Where a robot's wrist tilts, a 5.5 mm bundle of motor wires passes from a fixed drum into the wrist along the tilt axis, and needs a hollow hub that turns with the wrist. Measured outward from the wrist's flat side, the hub sits in a 33 mm bore at least 10 mm deep; a 35 × 45 × 5 mm shaft seal in the drum's floor runs on it from 1 to 6 mm out; and the drum beyond is 77 mm across and ends at 27 mm. The wires lie there in a loose coil and must be tied to the hub, so that they bend only in the coil while the wrist turns ±140° at up to 425°/s, and their plugs, up to 20 mm across, are drawn through it at assembly. A year's need is 1,500.

The seal wants 35 mm and the wrist's bore 33, so the outside is a stepped sleeve. The step makes a shoulder on the wrist's side, which sets how far the hub stands out. The 10 mm shank has 0.04 mm of play, right for bonding.

The bore is 29 mm, so plugs of 20 mm pass with room to spare. That leaves walls of 2 mm at the shank and 3 under the seal.

At 425°/s the seal's lip slides at 7.4 × 17.5 = 130 mm/s. That is slow, so ground C45 will do without hardening. A taper beyond the track leads the lip on.

Past the seal I mill most of the ring away and leave a horn, 7 mm high over about a quarter of the circle. The wires are tied to it through a 3 mm hole, and go down into the bore through the gap beside it. The bore's turned ends are chamfered and the milled edges tumbled, to spare the wires.

The model, in build123d:

```python
"""Wire hub. Turns with the wrist in the seal of the drum's floor. The motor wires are tied to its horn, and go down through it.

z points outward along the tilt axis, and the wrist's flat side lies at z = 28.
"""

import math
from build123d import *

LEAD = 0.5  # lead-in chamfer
PLAY = 0.04  # off a spigot's diameter
CENTRE = ((0, 0),)


def both(v, about=0):
    return about - v, about + v


J5_HUB_D = 35
DRUM_Y = (29, 34)
WRIST_NEAR = 28
WIRE_WAY_D = 33
WIRE_HUB_Y = (18, 42)
WIRE_HUB_BORE = 29
HORN_D = 33
HORN_Y = 35
HORN_TIE = (0, 37)
ADD = Mode.ADD
CUT = Mode.SUBTRACT
WAY = {"x": Vector(1, 0, 0), "y": Vector(0, 1, 0), "z": Vector(0, 0, 1)}


def across(axis, at):
    return {"x": Plane.YZ.offset(at), "y": Plane.XZ.offset(-at), "z": Plane.XY.offset(at)}[axis]


def outline(*corners):
    """A sketch through corners (u, v), or (u, v, radius) where they are rounded."""
    with BuildSketch(mode=Mode.PRIVATE) as sketch:
        points = [c[:2] for c in corners]
        area = sum(a[0] * b[1] - a[1] * b[0] for a, b in zip(points, points[1:] + points[:1]))
        Polygon(*(points if area > 0 else points[::-1]), align=None)
        for u, v, radius in (c for c in corners if len(c) == 3 and c[2]):
            fillet(sketch.vertices().sort_by_distance((u, v, 0))[0], radius)
    return sketch.sketch


def oblong(us, vs, radius=0):
    return outline((us[0], vs[0], radius), (us[1], vs[0], radius), (us[1], vs[1], radius), (us[0], vs[1], radius))


def pad(axis, sketch, start, end, mode=ADD, draft=0, edge=0):
    """Extrudes a sketch along an axis, narrowing by the draft, with the far edge rounded."""
    way = WAY[axis] * math.copysign(1, end - start)
    solid = extrude(across(axis, start) * sketch, abs(end - start), dir=way, taper=draft, mode=Mode.PRIVATE)
    if edge:
        solid = solid.fillet(edge, solid.faces().sort_by(Axis((0, 0, 0), way))[-1].edges())
    add(solid, mode=mode)


def turned(axis, profile, at=CENTRE, mode=ADD):
    """Revolves a profile of (diameter, place on the axis[, radius]) about an axis through each point."""
    sign = -1 if axis == "y" else 1
    solid = revolve(Plane.XZ * outline(*[(p[0] / 2, sign * p[1], *p[2:]) for p in profile]), Axis.Z, mode=Mode.PRIVATE)
    add([across(axis, 0) * Pos(*point) * solid for point in at], mode=mode)


def hole(axis, d, mouth, floor, at=CENTRE, lead=0):
    rim = [(d + 2 * lead, mouth), (d, mouth + math.copysign(lead, floor - mouth))] if lead else [(d, mouth)]
    turned(axis, [(0, mouth), *rim, (d, floor), (0, floor)], at, CUT)


with BuildPart() as hub:
    (start, end), shank, bore, track = WIRE_HUB_Y, WIRE_WAY_D - PLAY, WIRE_HUB_BORE, DRUM_Y[1]
    turned("z", [(bore + 1, start), (shank - 1, start), (shank, start + LEAD), (shank, WRIST_NEAR), (J5_HUB_D, WRIST_NEAR), (J5_HUB_D, track - 1),
                 (HORN_D, HORN_Y), (HORN_D, end - LEAD), (HORN_D - 1, end), (bore + 1, end), (bore, end - LEAD), (bore, start + LEAD)])
    pad("z", oblong((-J5_HUB_D, HORN_D / 3), both(J5_HUB_D)), HORN_Y, end, CUT)
    hole("x", 3, J5_HUB_D / 2, 0, [HORN_TIE])

result = hub.part
```
